- End stop of a linear motor stage, which also props its two yoke plates apart. 300 a year.
- Datum: x from the block's middle, positive toward the travel; y from the plates' front edge; z from the lower plate.
- Plates: 20 mm apart, both behind y 0. 4 mm dowels at x ±9, y 9, and an M4 screw at x 0, y 23, pass through. Behind y 13 the plates offer only a land 12 mm wide, to y 29.5.
- Rubber bumper: 17 mm across, on a face at x 13, centred at y -28, z 10; its M4 screw reaches 7 mm past that face.
- Blow: 1.6 kN toward -x at the bumper, rarely.
- Height must match a rear spacer, less the 4 mm rebate in which that stands in the upper plate, within 0.005 mm.
- Free room: to x -23, and forward to y -52.
- Magnet flux should pass from plate to plate; mass counts.

Flux and the blow both ask for steel, so this is S235, milled from square bar, ground to its spacer and nickel plated with the seats masked. The body is 26 mm wide; a 9 mm tongue reaches back to the screw.

The bumper hangs 37 mm in front of the dowels, so they take 1.6 kN x 37 / 18 = 3.3 kN each as a couple. That is why they stand near the block's edges.

Steel is then removed. The head is pocketed from below to a 2 mm roof, with 4 mm left behind the bumper for its thread. A notch on the travel side takes out some 35 g and leaves a neck 14 mm wide. Two 9 mm bores lighten the neck; the 2 mm wall between them keeps it from twisting. At the rear bore, 1600 N x 24 mm / 497 mm³ gives 77 MPa. The thin walls see more, an estimated 150 MPa against a yield of 235, to be tested.

The model, in build123d:

```python
"""Left stop."""

from build123d import *

CLEAR = {2: 2.4, 2.5: 2.9, 3: 3.4, 4: 4.5}
LEAD_IN = 0.3
SLIP = 0.03
BREAK = 0.3  # chamfer round the block's top and bottom outlines
POCKET_R = 3.5  # inside corners of milled pockets


def row(count, pitch, middle=0):
    return [middle + (k - (count - 1) / 2) * pitch for k in range(count)]


def span(length, middle=0):
    return middle - length / 2, middle + length / 2


SLOT_H = 20
LEFT_STOP_W = 26
STOP_FRONT = -36.5
STOP_REAR, TONGUE_Y, TONGUE_W, TONGUE_R = 27.5, 13, 9, 3.4  # the part between the plates
LEFT_STOP_R = 2
NOTCH_Y, NOTCH_W, NOTCH_R = (-20, -1), 12, 4
STOP_SCREW_Y = 23
STOP_PIN_Y, STOP_PIN_EDGE = 9, 4  # two dowels, far apart, take the moment of the bumper's blow
STOP_WALL, STOP_FACE_WALL = 2, 4  # round the blocks' pockets
STOP_POCKET_DEPTH = 18  # the left block is pocketed from below
SIDE_POCKET_REAR, SIDE_POCKET_R = 5, 7  # for a block without a notch; not used here
NECK_BORES, NECK_BORE_D = [(-NOTCH_W / 2, y) for y in (-15, -4)], 9  # beside the notch; their cross walls keep the neck from twisting
PIN_D = 4
BUMPER_Y = -28
TOP = (Align.CENTER, Align.CENTER, Align.MAX)
DOWN = (0, 0, -1)


def patch(xs, ys, radius=0, mode=Mode.ADD):
    """A rectangle between two x and two y, in the open sketch."""
    size = abs(xs[1] - xs[0]), abs(ys[1] - ys[0])
    with Locations((sum(xs) / 2, sum(ys) / 2)):
        RectangleRounded(*size, radius, mode=mode) if radius else Rectangle(*size, mode=mode)


def rounded_patch(xs, ys, radius):
    with BuildSketch() as sketch:
        patch(xs, ys, radius)
    return sketch.sketch


def corners(sketch, *points):
    return [sketch.vertices().sort_by_distance((*p, sketch.vertices()[0].Z))[0] for p in points]


def facing(point, normal):
    return Location(Plane(origin=point, z_dir=normal))


def bore(d, depth):
    Cylinder(d / 2, depth, align=TOP, mode=Mode.SUBTRACT)


def pin_hole(d, depth):
    """A reamed hole with its lead-in."""
    bore(d, depth)
    Cone(d / 2, d / 2 + LEAD_IN, LEAD_IN, align=TOP, mode=Mode.SUBTRACT)


def stop_outline(width, radius, notched):
    with BuildSketch() as outline:
        patch(span(width), (STOP_FRONT, TONGUE_Y), radius)
        patch(span(TONGUE_W), (0, STOP_REAR), radius)
        fillet(corners(outline, *[(x, TONGUE_Y) for x in span(TONGUE_W)]), TONGUE_R)
        if notched:
            patch((width / 2 - NOTCH_W, width), NOTCH_Y, NOTCH_R, Mode.SUBTRACT)
            fillet(corners(outline, (width / 2, NOTCH_Y[0])), radius)
    return outline.sketch


def stop_pocket(width, side):
    """In the head of the notched block."""
    rear = NOTCH_Y[0] - STOP_WALL
    return rounded_patch((side * (STOP_WALL - width / 2), side * (width / 2 - STOP_FACE_WALL)), (STOP_FRONT + STOP_WALL, rear), POCKET_R)


def stop_side_pocket():
    """For a block without a notch, in y and z; not used here."""
    return rounded_patch((STOP_FRONT + STOP_WALL, SIDE_POCKET_REAR), (STOP_WALL, SLOT_H - STOP_WALL), SIDE_POCKET_R)


def stop_pins(width):
    return [(x, STOP_PIN_Y) for x in row(2, width - 2 * STOP_PIN_EDGE)]


width = LEFT_STOP_W
radius = LEFT_STOP_R
side = 1
notched = True

with BuildPart() as block:
    extrude(stop_outline(width, radius, notched), amount=SLOT_H)
    chamfer(block.edges().filter_by(Plane.XY), BREAK)
    if notched:
        extrude(stop_pocket(width, side), amount=STOP_POCKET_DEPTH, mode=Mode.SUBTRACT)
        with Locations(*[facing((*p, 0), DOWN) for p in NECK_BORES]):
            bore(NECK_BORE_D, STOP_POCKET_DEPTH)
    else:
        extrude(Plane.YZ.offset(-side * width / 2) * stop_side_pocket(), amount=side * (width - STOP_FACE_WALL), mode=Mode.SUBTRACT)
    with Locations((0, STOP_SCREW_Y, SLOT_H)):
        bore(CLEAR[4], SLOT_H)
    with Locations(*[(*p, SLOT_H) for p in stop_pins(width)], *[facing((*p, 0), DOWN) for p in stop_pins(width)]):
        pin_hole(PIN_D + SLIP, SLOT_H)
    with Locations(facing((side * width / 2, BUMPER_Y, SLOT_H / 2), (side, 0, 0))):
        bore(4, STOP_FACE_WALL + POCKET_R)

result = block.part
```
